- Top cover of a driverless vehicle; people step on it. Datum: floor under the vehicle's middle.
- Lies on the frame at z 364. Side walls below: outer faces x ±439, top z 322; M5 screws at y ±130, z 338 into threaded bushes, which bridge 2.5 mm to the frame's sides at x ±430.5.
- End caps begin at y ±479; their side edges slant from (±346, z 321) to (±467, z 363).
- Pads clamp through it, 4.1 kN each: (±389, ±268), M6 at ±30 along y; (±260, ±396), M6 at ±30 along x.
- Flush inserts: battery hatch x −250 to 294, y −32 to 275, with a tab x −205 to −87 to y 398; cover 84 × 120 at (170, −293); socket 80 × 75 at (168, 372), hung by M4 screws 104 apart along y; coupling guide 72 × 80 at (−27, −182).
- Lifting eyes M16: (±395, ±428). Module screws M10: (±246, −205 and −265), (±298, −226 and −248).
- Sponge strips on the frame seal two electrical bays against its underside, within x ±235, y −467 to −48, less x −86 to 32, y −227 to −48 round the coupling guide, and x −80 to 223, y 283 to 467.
- IP54; 100 a year.

The pads press straight through to the frame, 4.1 kN on 100 × 54 mm, so the deck is a cover and not a beam. It is 6 mm S235, laser cut, with both long edges folded down. At 6 mm its face comes to z 370, and the sheet is deep enough to sink the M5 heads.

The folds have a 6 mm inner radius and end at z 322.5, half a millimetre above the side walls and flush with them. Toward the ends each fold tapers away, from y 346 at its foot to 478 on top, along the caps' slant. Beyond y 400 it is lower than the 28 mm that a 40 mm die needs, so the laser leaves the waste on by small bridges until the edge is folded.

Cut-outs are larger than their inserts by 1 mm all round at the hatch and cover, and by half that at socket and guide. The pad holes are plain 6.6 mm ones, since the screws reach the frame. Holes of 20 and 12 mm pass the lifting eyes and module screws. There are also ten spare M8 threads and a scatter of 7 mm holes. Nine of the threads open into the front bay, so set screws with a sealing patch close all ten; the 7, 12 and 20 mm holes lie outside the sponge strips. A lone 6 mm hole sits in the bend at −x, y −198; it is drilled after folding, which would pull a laser-cut one out of round.

CAD program (build123d, mm):

```python
"""Deck."""

import math
from build123d import *

LENGTH = 1200
WIDTH = 878
DECK_Z = 370
END, SIDE = LENGTH / 2, WIDTH / 2
WALL = 6  # the deck's sheet
GAP = 1  # seam round a flush insert
SIDE_Z = 322
TAB_Y = (346, 371)
DECK_Y, DECK_BEND_R, EDGE_SCREW_Y, EDGE_SCREW_Z = 478, 6, 130, 338
EDGE_DOT, EDGE_DOT_Y, EDGE_DOT_UP = 6, -198, 15  # a lone hole in the left edge, so many degrees up its bend
PAD_HOLES = 60
SIDE_PAD, END_PAD = (389, 268), (260, 396)
EYE_AT, EYE_HOLE = (395, 428), 20  # M16 lifting eyes
LID_X, LID_Y, LID_TAB_X, LID_TAB_Y = (-250, 294), (-32, 275), (-205, -87), 398  # battery hatch in the deck
SERVICE_AT = (170, -293)
SERVICE = (84, 120)
MODULE_AT, MODULE, MODULE_HOLES = (168, 372), (80, 75), 104  # socket for a top module
INSERT_R = 6
MODULE_THREADS = [(x, y) for s in (-1, 1) for x, y in ((s * 246, -205), (s * 246, -265), (s * 298, -226), (s * 298, -248))]  # M10 in the frame
MODULE_HOLE = 12
DECK_DOTS = [(-246, -237), (246, -237), (-247, -88), (247, -64), (247, -112), (-354, -104), (-354, -120), (-341, -377), (-383, -384),
             (337, -155), (336, -201), (306, -161), (311, -194), (330, 343), (330, 366), (368, 363), (368, 390)]
DECK_DOT = 7
DECK_PLUGS = [(46, -168), (66, -168), (46, -193), (66, -193), (165, -75), (184, -80), (-74, -287), (-74, -315), (-3, -74), (56, -180)]  # spare M8 threads
PAWL_AT = (-27, -182)
GUIDE = (72, 80)
CLEAR = {3: 3.4, 4: 4.5, 5: 5.5, 6: 6.6, 8: 9, 10: 11}
SUNK_HEAD = 2.24
SIDES = (-1, 1)
DOWN = (Align.CENTER, Align.CENTER, Align.MAX)
CUT = Mode.SUBTRACT
X, Y, Z = Vector(1, 0, 0), Vector(0, 1, 0), Vector(0, 0, 1)


def sin(a):
    return math.sin(math.radians(a))


def cos(a):
    return math.cos(math.radians(a))


def at(x, y, z, up=Z, along=None):
    """A place whose own z points along up."""
    return Plane((x, y, z), x_dir=along, z_dir=up).location


def grid(dx, dy, x=0, y=0):
    return [(x + i * dx / 2, y + j * dy / 2) for j in SIDES for i in SIDES]


def outline(*points, mode=Mode.ADD):
    area = sum(p[0] * q[1] - q[0] * p[1] for p, q in zip(points, points[1:] + points[:1]))
    Polygon(*(points if area > 0 else points[::-1]), align=None, mode=mode)


def field(us, vs, r=0, mode=Mode.ADD):
    """A rectangle between two pairs of limits."""
    w, h = abs(us[1] - us[0]), abs(vs[1] - vs[0])
    with Locations((sum(us) / 2, sum(vs) / 2)):
        RectangleRounded(w, h, r, mode=mode) if r else Rectangle(w, h, mode=mode)


def drill(places, d, depth):
    with Locations(*places):
        Cylinder(d / 2, depth, align=DOWN, mode=CUT)


def countersink(places, m, depth):
    drill(places, CLEAR[m], depth)
    with Locations(*places):
        Cone(m / 2, SUNK_HEAD * m / 2, (SUNK_HEAD - 1) * m / 2, align=DOWN, mode=CUT)


def folded(plane, t, r, *points):
    """The section of a sheet folded along a middle line, with inner radius r."""
    with BuildSketch(plane) as section:
        with BuildLine():
            FilletPolyline(*points, radius=r + t / 2)
        trace(line_width=t)
    return section.sketch


def on_side(side, y, z, depth=0):
    return at(side * (SIDE - depth), y, z, side * X, side * Y)


def plan(place):
    return place.position.X, place.position.Y


FLANGE_TIP_Y = 444  # where a deck edge's taper enters its bend
PADS = [at(s * SIDE_PAD[0], e * SIDE_PAD[1], DECK_Z, Z, s * Y) for e in SIDES for s in SIDES] + \
       [at(s * END_PAD[0], e * END_PAD[1], DECK_Z, Z, -e * X) for e in SIDES for s in SIDES]  # x runs along each pad's two screws
PAD_POINTS = [plan(place * Pos(s * PAD_HOLES / 2, 0)) for place in PADS for s in SIDES]
MODULE_POINTS = [(MODULE_AT[0], MODULE_AT[1] + s * MODULE_HOLES / 2) for s in SIDES]
EDGE_HOLES = [on_side(s, e * EDGE_SCREW_Y, EDGE_SCREW_Z) for s in SIDES for e in SIDES]


def level(points, z):
    return [Pos(x, y, z) for x, y in points]


def lid_shape(grow):
    with BuildSketch() as shape:
        field((LID_X[0] - grow, LID_X[1] + grow), (LID_Y[0] - grow, LID_Y[1] + grow), INSERT_R)
        field((LID_TAB_X[0] - grow, LID_TAB_X[1] + grow), (0, LID_TAB_Y + grow), INSERT_R)
    return shape.sketch


def deck_taper(side, end):
    """What the taper of a folded edge takes from the bend, square to the sheet all the way round."""
    x, z, reach, sections = side * (SIDE - WALL - DECK_BEND_R), DECK_Z - WALL - DECK_BEND_R, (DECK_BEND_R - 2, DECK_BEND_R + WALL + 2), []
    for a in range(0, 91, 15):
        y = FLANGE_TIP_Y + (DECK_Y - FLANGE_TIP_Y) * a / 90
        corners = [(reach[0], y), (reach[1], y), (reach[1], DECK_Y + 10), (reach[0], DECK_Y + 10)]
        sections.append(Wire.make_polygon([(x + side * r * cos(a), end * v, z + r * sin(a)) for r, v in corners]))
    return Solid.make_loft(sections)


x, z, low, bend = SIDE - WALL / 2, DECK_Z - WALL / 2, SIDE_Z + GAP / 2, DECK_Z - WALL - DECK_BEND_R
with BuildPart() as deck:
    extrude(folded(Plane.XZ, WALL, DECK_BEND_R, (-x, low), (-x, z), (x, z), (x, low)), DECK_Y, both=True)
    with BuildSketch(Plane.YZ):
        for e in SIDES:
            outline((e * TAB_Y[0], low), (e * FLANGE_TIP_Y, bend), (e * END, bend), (e * END, low))
    extrude(amount=WIDTH, both=True, mode=CUT)
    add([deck_taper(s, e) for s in SIDES for e in SIDES], mode=CUT)
    with BuildSketch(Plane.XY.offset(DECK_Z)):
        add(lid_shape(GAP))
        for place, (w, h), play in ((SERVICE_AT, SERVICE, 2 * GAP), (MODULE_AT, MODULE, GAP), (PAWL_AT, GUIDE, GAP)):
            with Locations(place):
                RectangleRounded(w + play, h + play, INSERT_R)
    extrude(amount=-WALL, mode=CUT)
    for points, d in ((grid(2 * EYE_AT[0], 2 * EYE_AT[1]), EYE_HOLE), (MODULE_THREADS, MODULE_HOLE), (DECK_DOTS, DECK_DOT), (DECK_PLUGS, 8), (PAD_POINTS, CLEAR[6])):
        drill(level(points, DECK_Z), d, WALL)
    countersink(level(MODULE_POINTS, DECK_Z), 4, WALL)
    countersink(EDGE_HOLES, 5, WALL)
    drill([Pos(WALL + DECK_BEND_R - SIDE, EDGE_DOT_Y, bend) * Rot(0, EDGE_DOT_UP - 90, 0) * Pos(0, 0, DECK_BEND_R + WALL)], EDGE_DOT, WALL + 2)

result = deck.part
```
